A lift guide rail must lie straight on a mast that has been welded, and so isn't straight. Design what goes between them.

The mast is a 100 mm square tube with an 8 mm wall and 10 mm corner radii. The rail is a T-section 2,100 mm long; its foot is 10 mm thick and 90 wide, but as rolled that width varies by ±1.5 mm. It is held by M8 × 25 screws into threads in the mast's wall: pairs at ±30 mm from the centre line, in eight rows 280 mm apart, centred on the rail's length.

A sliding shoe pushes the rail sideways with up to 5.8 kN, in either direction. The rail must be replaceable without new fitting work. Two masts per machine, 20 machines a year.

Milling the tube itself would thin an 8 mm wall that also holds the threads. So a flat bar of S235, 100 × 10 × 2,100 mm, is welded on and milled afterwards. Flush with the mast's sides, its edges stand over the rounded corners, which makes a ready groove for the weld.

The milled groove is 4 mm deep and leaves 6 mm of bar. With the rail's 10 mm foot, the M8 × 25 screws then reach through the whole 8 mm wall.

The groove is 90 mm wide. It runs from 43 mm on one side of the centre line to 47 on the other. The rail is always pushed against the nearer shoulder, so that straight edge aligns it. With a foot left as rolled, a new rail may not bring its blade back to the same place: the blade stands half the foot's width from the shoulder, which is anything from 44.25 to 45.75 mm, and the shoe has only 0.2 mm of play on each side of it. So the rail's designer is asked to have every foot milled on that edge to 43 mm from the blade's middle, within 0.05 mm either way, and drilled from there. That takes off 1.25 to 2.75 mm, and a new blade comes back within 0.1 mm of the old one's place. The foot's other edge stays as rolled, and clears the far shoulder by at least 1.25 mm. The 16 holes are 9 mm. Sideways load in either direction is held by the screws' clamping.

CAD program (build123d, mm):

```python
"""Guide pad. Its back lies on x = 0; the rail's foot lies against the groove's shoulder on -y."""

from build123d import *

X = Vector(1, 0, 0)
CLEAR = {4: 4.5, 5: 5.5, 6: 6.6, 8: 9, 10: 11, 12: 13.5, 14: 15.5, 16: 17.5, 20: 22}  # ISO 273 holes


def row(count, pitch):
    return [(k - (count - 1) / 2) * pitch for k in range(count)]


CARRIAGE_TUBE = MAST_TUBE = (100, 100, 8, 10)
SMALL = CARRIAGE_TUBE[0]
T_FOOT = (90, 10)
T_LENGTH = 2100
T_HOLES = [(y, z) for y in row(2, 60) for z in row(8, 280)]
GUIDE_PAD = (10, SMALL, T_LENGTH)
GUIDE_SEAT = 6
FOOT_EDGE = 43  # from the blade's middle to the edge on which every rail's foot is milled, and from which it is drilled
T_GROOVE = (-FOOT_EDGE, T_FOOT[0] / 2 + 2)  # the milled edge lies against the near shoulder; the other, as rolled, may stand 0.75 further out
CUT = Mode.SUBTRACT


def disc(diameter, z0, z1, mode=Mode.ADD):
    """Adds or cuts a cylinder from z0 to z1 at the current locations."""
    with Locations((0, 0, (z0 + z1) / 2)):
        Cylinder(diameter / 2, abs(z1 - z0), mode=mode)


def block(x, y, z, mode=Mode.ADD):
    """Adds or cuts a box; each size is a (from, to) pair, or a length that is centred."""
    spans = [s if isinstance(s, tuple) else (-s / 2, s / 2) for s in (x, y, z)]
    with Locations(tuple((a + b) / 2 for a, b in spans)):
        Box(*(abs(b - a) for a, b in spans), mode=mode)


def bore(diameter, points, z0, z1):
    with Locations(*points):
        disc(diameter, z0, z1, CUT)


def facing(origin, z, x=None):
    """A place whose z axis, and x axis if it matters, point the given ways."""
    return Plane(origin, x_dir=x, z_dir=z).location


thickness, width, length = GUIDE_PAD
with BuildPart() as piece:
    block((0, thickness), width, length)
    block((GUIDE_SEAT, thickness), T_GROOVE, length, CUT)
    bore(CLEAR[8], [facing((0, y, z), X) for y, z in T_HOLES], 0, thickness)

result = piece.part
```
